A plastic hood stands over a 400 V circuit board in a drone's converter box, and this part seals its 6 mm wide foot to the flat metal floor against rain that the fans draw in. From the box's centre, the hood's inside is an L: x from −122 to 122 mm over y from 33 to 137, and x from −122 to −72 on down to y = −26; screw stops, 0.5 mm outside the foot, hold the gap at 2 mm. Air reaches 45 °C and the electronics warm it further, and 100 are needed a year.

The gap is fixed, so the gasket only has to be thicker than the gap and soft enough not to lift a printed hood between its screws. Closed-cell silicone foam does both: it soaks up no water and stays springy in the warmth.

I use 3 mm sheet. The stops squeeze it by a third of its thickness, to 2 mm, which takes up small waves in the floor and the printed foot.

The band is 6 mm wide, the full width of the foot, and follows the L in one closed loop, so there is no joint to leak. It has no screw holes, since the screws stand outside it. The foam is laser-cut, which needs no die at this number, and is glued to the foot so that it comes away with the hood.

CAD program (CadQuery, mm):

```python
"""Floor gasket."""

import cadquery as cq

CONVERTER_Y = 85
HOOD_ROOM, HOOD_WALL, HOOD_FOOT, WING_FROM, WING_TO_X = (244, 104), 2, 4, -26, -72  # the hood's room, its wall, the foot's reach beyond the wall, and the wing's limits in y and x
GASKET_T = 3


def hood_plan(grow):
    """The hood's room, grown all round: a low part over the board, and a tall wing for the 400 V inlet."""
    left, back = -HOOD_ROOM[0] / 2 - grow, CONVERTER_Y + HOOD_ROOM[1] / 2 + grow
    right, front = HOOD_ROOM[0] / 2 + grow, CONVERTER_Y - HOOD_ROOM[1] / 2 - grow
    return (
        cq.Sketch()
        .polygon([
            (left, back),
            (left, WING_FROM - grow),
            (WING_TO_X + grow, WING_FROM - grow),
            (WING_TO_X + grow, front),
            (right, front),
            (right, back),
            (left, back),
        ])
        .vertices()
        .fillet(2 + grow / 2)
        .reset()
    )


room = cq.Workplane("XY").placeSketch(hood_plan(0)).extrude(GASKET_T)
gasket = (
    cq.Workplane("XY")
    .placeSketch(hood_plan(HOOD_WALL + HOOD_FOOT))
    .extrude(GASKET_T)
    .cut(room)
)

result = gasket
```
